The lower hinge pin of a delivery robot's door stands on a sill of 2.5 mm steel sheet, which is too weak alone. Your part leads the pin's force into the mast beside it.

Datum: the corner where the sill's underside meets the upright flange beside it, at the mast's middle. The bend between them has an inside radius of 2.5 mm. The mast's two M5 threads are 10 mm before and behind the datum and 8.5 mm below the sill. They begin 5.5 mm behind the flange's face and run through a 6 mm wall into the hollow mast. The pin's axis is 45 mm to the rear and 6.5 mm in from the flange. Its M5 thread begins at the sill's top face and is 10 mm deep.

Keep within 60 mm to the rear and 30 mm below the sill, where a lidar looks out. When someone leans on the open door, the pin takes 510 N sideways, 17.5 mm above the sill's top face. Indoors. One per robot, 1,000 a year.

Two rows of screws cross here at right angles: two level ones into the mast and an upright one into the pin. A solid bar takes both without a weld or a bend. I saw it from 18 x 20 mm aluminium flat with edges rounded to 3 mm, which clear the bend, 78 mm long, and drill three 5.5 mm holes.

The load's lever is 35 mm, from the pin to the nearer mast screw: 510 x 35 = 17.9 N m. At that screw's hole 14.5 mm of the height remain, so the modulus is 14.5 x 18² / 6 = 783 mm³ and the stress 23 MPa. The force acts 30 mm above the bar's middle, and this twist of 15 N m adds roughly 20 MPa in shear there. Aluminium is ample.

The sizes suit one screw, M5 x 30, in all three holes. Through 18 mm of bar and 5.5 mm of sheet, it enters the mast by 6.5 mm. Through 20 mm of bar and the sill, it enters the pin by 7.5 mm.

The model, in FreeCAD:

```python
"""Hinge bar, under the sill. Drawn in the robot's coordinates: the brief's datum is at (196.5, 144, 293.5), x runs toward the mast, y to the rear and z up."""

import FreeCAD as App
import Part
from FreeCAD import Vector

SHEET = 2.5  # bent steel, of sill and flange
M5_CLEAR = 5.5
INNER_X = 199
MAST_Y = 144
CARGO_Z = 296  # the sill's top face
HINGE = (190, 189)
HINGE_BAR, HINGE_BAR_Y, HINGE_SCREWS = (18, 20, 3), (122, 200), [(y, CARGO_Z - 11) for y in (-10, 10)]  # width, height, corner; its screws from the mast's middle

BAR_SCREWS = [(MAST_Y + y, z) for y, z in HINGE_SCREWS]
BAR_X, BAR_Z = INNER_X - SHEET - HINGE_BAR[0], CARGO_Z - SHEET - HINGE_BAR[1]

width, height, corner = HINGE_BAR
length = HINGE_BAR_Y[1] - HINGE_BAR_Y[0]
bar = Part.makeBox(width, length, height, Vector(BAR_X, HINGE_BAR_Y[0], BAR_Z))
bar = bar.makeFillet(corner, [e for e in bar.Edges if abs(e.BoundBox.YLength - length) < 0.01])

holes = [Part.makeCylinder(M5_CLEAR / 2, width + 2, Vector(BAR_X - 1, y, z), Vector(1, 0, 0)) for y, z in BAR_SCREWS]
holes.append(Part.makeCylinder(M5_CLEAR / 2, height + 2, Vector(HINGE[0], HINGE[1], BAR_Z - 1)))
bar = bar.cut(holes)

result = bar
Part.show(result)
```
